- Driven wheel of a 3:1 right-angle gearbox, 400 a year.
- Datum: where the two axes cross; positions run along the output shaft.
- Pinion: 10 teeth, module 3.1 at the outer end, face 16, left-hand spiral 30°, pressure angle 20°, addendum 1.1 modules. Axes cross at 90°.
- Output shaft: seat Ø42.04 from 16 to 49, against a Ø50 collar at 16. Key 12 × 8 × 28, centred at 33, stands 3 out of the shaft.
- A Ø48 spacer clamps the wheel at 50.
- Housing room: Ø97.
- Torque 53 N m rated, 165 N m peak at starts and stops, both directions; 1000 rpm.
- Peak tooth force 4.2 kN, with up to 2.5 kN of thrust away from the crossing.
- Backlash 0.12 at the pitch circle. Runs in oil to 90 °C.

Thirty teeth give the ratio and a Ø93 pitch circle. Over the tips the wheel is Ø94.1, which leaves 1.5 mm to the housing wall.

The flanks need a hard skin and the roots a tough core, hence 16MnCr5, case-hardened. The blank is turned and the teeth are milled, then the wheel is hardened and lapped with its pinion. The roots are fully rounded and run into the flanks without a corner. Each flank is crowned by 0.015 and relieved by 0.01 at the tip, so contact stays off the tooth edges.

About 7.5 mm of metal stands behind the roots at the outer end. The Ø60 hub runs back to the spacer and gives the key its full length. At peak the key bears 165,000 / 21 / (16 × 3) = 164 MPa. The keyway's corners are rounded 0.5 for the quench, with 5 mm of hub left outside them.

The part in build123d (millimetres):

```python
"""Bevel wheel."""

import math
from collections import namedtuple
from build123d import *

Key = namedtuple("Key", "wide high long in_shaft in_hub")  # DIN 6885 A
MODULE, PINION_TEETH, WHEEL_TEETH, FACE_WIDTH = 3.1, 10, 30, 16
PRESSURE, SPIRAL, BACKLASH = 20, 30, 0.12  # 0.12 at the wheel's pitch circle is 9 arcmin
PINION_ADDENDUM, WHEEL_ADDENDUM, CLEARANCE = 1.1, 0.55, 0.25  # in modules
WHEEL_ROUND = 0.36
CROWNING, TIP_RELIEF = 0.015, 0.01  # off each flank of both gears: at toe and heel, and at the tip
HEEL = MODULE * math.hypot(PINION_TEETH, WHEEL_TEETH) / 2
TOE = HEEL - FACE_WIDTH
Bevel = namedtuple("Bevel", "teeth pitch tip foot root shift hand")


def bevel(teeth, mate, addendum, mates_addendum, root_round, hand):
    """Cone angles of a gear, in radians from its axis; at the foot the flanks end and the rounded root begins."""
    pitch = math.atan2(teeth, mate)
    cone = lambda modules: pitch + math.atan(modules * MODULE / HEEL)
    dedendum = mates_addendum + CLEARANCE
    return Bevel(teeth, pitch, cone(addendum), cone(root_round - dedendum), cone(-dedendum), (addendum - mates_addendum) / 2, hand)


def on_cone(gear, reach, angle):
    """(diameter, z) on the end cone that crosses the pitch cone squarely at reach."""
    out = reach / math.cos(angle - gear.pitch)
    return 2 * out * math.sin(angle), out * math.cos(angle)


def down_to(gear, reach, z):
    """(diameter, z) where that end cone has come to z."""
    return 2 * (reach - z * math.cos(gear.pitch)) / math.sin(gear.pitch), z


WHEEL = bevel(WHEEL_TEETH, PINION_TEETH, WHEEL_ADDENDUM, PINION_ADDENDUM, WHEEL_ROUND, 1)
WHEEL_BORE, WHEEL_WEB, WHEEL_BACK, WHEEL_HUB, WHEEL_END = 42, 16, 27, 60, 50
WHEEL_KEY = Key(12, 8, 28, 5, 3.3)
KEYWAY_CORNER = 0.5
WHEEL_FRONT = [(WHEEL_BORE, WHEEL_WEB, 0.7), down_to(WHEEL, TOE, WHEEL_WEB), on_cone(WHEEL, TOE, WHEEL.tip), on_cone(WHEEL, HEEL, WHEEL.tip)]
WHEEL_REAR = [down_to(WHEEL, HEEL, WHEEL_BACK), (WHEEL_HUB, WHEEL_BACK, 1.5), (WHEEL_HUB, WHEEL_END, 1), (WHEEL_BORE, WHEEL_END, 0.7)]


def tan(degrees):
    return math.tan(math.radians(degrees))


def contour(rows):
    """The (radius, z) corners of a closed lathe contour, with its chamfers."""
    points, corners = [Vector(row[0] / 2, row[1]) for row in rows], []
    for k, row in enumerate(rows):
        ways = [points[k - 1], points[(k + 1) % len(rows)]]
        corners += [points[k] + (way - points[k]).normalized() * row[2] for way in ways] if len(row) > 2 else [points[k]]
    return [(p.X, p.Y) for p in corners]


def section(*rows):
    """A lathe contour as the sketch for a revolve about z."""
    return Face(Wire.make_polygon([(r, 0, z) for r, z in contour(rows)]))


def half_gap(gear, reach, angle):
    """Half the width of a tooth gap, as a turn about the axis, at that reach on the cone of that angle."""
    pressure = math.atan(tan(PRESSURE) / math.cos(math.radians(SPIRAL)))
    base = math.asin(math.sin(gear.pitch) * math.cos(pressure))
    involute = lambda a: math.acos(math.cos(a) / math.cos(base)) / math.sin(base) - math.acos(math.tan(base) / math.tan(a)) if a > base else 0
    at_pitch = (math.pi / 2 - 2 * gear.shift * math.tan(pressure) + BACKLASH / 2 / MODULE) / gear.teeth
    ease = CROWNING * ((2 * reach - TOE - HEEL) / FACE_WIDTH) ** 2 + TIP_RELIEF * max(0, (angle - gear.pitch) / (gear.tip - gear.pitch)) ** 2
    return at_pitch + involute(angle) - involute(gear.pitch) + ease / (reach * math.sin(angle))


def gap_way(gear, reach, angle, across):
    """The way from the apex to a point of the gap at that reach; across runs from -1 on one flank to 1 on the other."""
    turn = gear.hand * tan(SPIRAL) * math.log(2 * reach / (TOE + HEEL)) / math.sin(gear.pitch) + across * half_gap(gear, reach, angle)
    return Vector(math.sin(angle) * math.cos(turn), math.sin(angle) * math.sin(turn), math.cos(angle))


def gap_section(gear, reach):
    """The gap's outline, square to the pitch cone: two flanks and a rounded root."""
    normal = gap_way(gear, reach, gear.pitch, 0)

    def point(angle, across):
        out = reach
        for _ in range(6):
            way = gap_way(gear, out, angle, across)
            out = reach / way.dot(normal)
        return way * out

    angles = [gear.foot + (gear.tip + 0.01 - gear.foot) * k / 7 for k in range(8)]
    left, right = ([point(angle, side) for angle in angles] for side in (-1, 1))
    spline = lambda points: Edge.make_spline(points, parameters=list(range(len(points))))
    root, top = Edge.make_three_point_arc(left[0], point(gear.root, 0), right[0]), Edge.make_three_point_arc(right[-1], point(gear.tip + 0.02, 0), left[-1])
    return Wire([spline(left[::-1]), root, spline(right), top])


def tooth_gap(gear):
    return Solid.make_loft([gap_section(gear, TOE - 1 + (FACE_WIDTH + 2) * k / 4) for k in range(5)])


with BuildPart() as wheel:
    revolve(section(*WHEEL_FRONT, *WHEEL_REAR))
    with BuildSketch():
        RectangleRounded(WHEEL_BORE / 2 + WHEEL_KEY.in_hub, WHEEL_KEY.wide, KEYWAY_CORNER, align=(Align.MIN, Align.CENTER))
    extrude(amount=WHEEL_END, mode=Mode.SUBTRACT)
    with PolarLocations(0, WHEEL_TEETH):
        add(tooth_gap(WHEEL), mode=Mode.SUBTRACT)

result = wheel.part
```
